- Two lifting chains end here and pull up a palletizer's carriage.
- Datum: middle of the block's face on the carriage; x across, y away from the carriage, z up.
- Carriage plate: flat, with two M10 screws coming through it at x ±36, z 0.
- Chains: each ends in a vertical M12 anchor bolt, at x ±14, y 16.7, adjusted and locked by nuts above and below.
- Room: guide blocks begin at x ±60. Fixed parts on the column pass at y 40.
- Load: 4 kN upward in a hard stop, possibly all on one chain.
- Indoors, dusty. 30 a year.

The chains pull 16.7 mm off the mounting face, so the block is both lifted and tipped. The moment is 4,000 N × 16.7 mm = 67 N m. Over the 15 mm from the screws to the block's edge, that is 4.5 kN. If one chain takes it all, the nearer M10 gets 3.1 kN, which is light work for it.

A plain S235 block does this: 96 wide, 35 deep and 30 high, milled square and drilled. The depth leaves 12 mm of steel behind the chain holes and still passes the column's parts with 5 mm to spare. The width keeps 12 mm from the guide blocks.

The chain holes are 12.5, so the bolts slide freely while the nuts set the chains' length. The M10 threads go 22 mm deep, beside the chain holes with almost 11 mm between them.

The model, in FreeCAD:

```python
"""Anchor block. Its face y = 0 lies on the carriage's back."""

import math

import FreeCAD as App
import Part
from FreeCAD import Vector


def pair(half):
    return [-half, half]


LIFT_GUIDE_TOP = 45
COLUMN_D = 300
PAD_T = 15
LIFT_RAIL_X = COLUMN_D / 2 + PAD_T
CHAIN_PITCH, CHAIN_Y, SPROCKET_TEETH = 15.875, 14, 21  # roller chain 10B-1, ISO 606
SPROCKET_R = CHAIN_PITCH / 2 / math.sin(math.pi / SPROCKET_TEETH)
SHAFT_X = 140
CHAIN_X = SHAFT_X + SPROCKET_R
CARRIAGE_X = LIFT_RAIL_X + LIFT_GUIDE_TOP
ANCHOR_BLOCK_L = 96
ANCHOR_BLOCK_D = 35
ANCHOR_BLOCK_H = 30
ANCHOR_SCREWS = pair(36)
Y = Vector(0, 1, 0)
Z = Vector(0, 0, 1)

anchor = Part.makeBox(ANCHOR_BLOCK_L, ANCHOR_BLOCK_D, ANCHOR_BLOCK_H,
                      Vector(-ANCHOR_BLOCK_L / 2, 0, -ANCHOR_BLOCK_H / 2))
bores = [Part.makeCylinder(12.5 / 2, ANCHOR_BLOCK_H, Vector(x, CARRIAGE_X - CHAIN_X, -ANCHOR_BLOCK_H / 2), Z)
         for x in pair(CHAIN_Y)]
bores += [Part.makeCylinder(10 / 2, 22, Vector(x, 0, 0), Y) for x in ANCHOR_SCREWS]

result = anchor.cut(bores)
Part.show(result)
```
